In a 200 V servo motor each end of each stator coil is wrapped and soldered on a terminal, which passes the current, 1.6 A continuous and 4.9 A peak, on to a ring-shaped circuit board. Taking the top of the plastic insulator's rim as datum, the terminal stands in a 0.99 mm hole 2.4 mm deep with a countersunk mouth, the 0.4 mm wire needs its turns between 0 and 1.9 mm, and the board lies from 1.9 to 3.5 mm with a 1.3 mm hole to be soldered. There are 24 in a motor, so 720,000 a year.

It must stand firm while wire is wound on it, take solder twice and cost very little. Tinned brass C260 wire does this, with a knurl to hold it firm. It is cut and pointed on a header and its knurl is rolled between flat dies, which suits 720,000 a year and wastes almost no metal.

The diameter is 1 mm, a 0.01 mm press in the insulator's hole. A moulded hole of this size varies by about 0.03 mm either way, so a smooth pin would be loose in many of them, by up to 0.02 mm, and could turn or lean as wire is wound on it. The pin therefore has a straight knurl, 1.07 mm over the crests, from 0.3 to 2.1 mm from the end that goes into the plastic, which keeps it below the hole's countersink. Across the diameter it bites by 0.05 mm in the widest hole and 0.11 mm in the narrowest. The pin has to be fed knurled end first. Its section of 0.79 mm² carries 1.6 A at 2 A/mm² and the peak at 6 A/mm², so it adds little heat. The board's hole leaves 0.15 mm all round for solder.

Length follows from the stack of neighbours: 2.4 mm in the plastic, 3.5 mm to the far side of the board, and 1.1 mm beyond it for a solder fillet, 7 mm in all. Both ends have the same 0.15 mm chamfer, so the pin finds its holes.

The model, in CadQuery:

```python
"""Terminal pin, knurled where it is pressed in. z runs up from the end in the plastic, 2.4 mm below the top of the insulator's rim."""

import math

import cadquery as cq

PIN_D = 1
PIN_L = 7
PIN_POINT = 0.15
KNURL_D = 1.07  # over the crests
KNURL_FROM = 0.3
KNURL_TO = 2.1

piece = cq.Workplane("XY").circle(PIN_D / 2).extrude(PIN_L).faces("<Z or >Z").edges().chamfer(PIN_POINT)

# Rolled straight knurl: the corners of five squares are its 20 crests, and its roots sink about as far as these rise
crest = KNURL_D / 2
root = crest * math.cos(math.radians(45)) / math.cos(math.radians(36))
corners = []
for i in range(40):
    radius = root if i % 2 else crest
    angle = math.radians(9 * i)
    corners.append((radius * math.cos(angle), radius * math.sin(angle)))

knurled = cq.Workplane("XY", origin=(0, 0, KNURL_FROM))
piece = piece.cut(knurled.circle(KNURL_D / 2).extrude(KNURL_TO - KNURL_FROM))
piece = piece.union(knurled.polyline(corners).close().extrude(KNURL_TO - KNURL_FROM))

result = piece
```
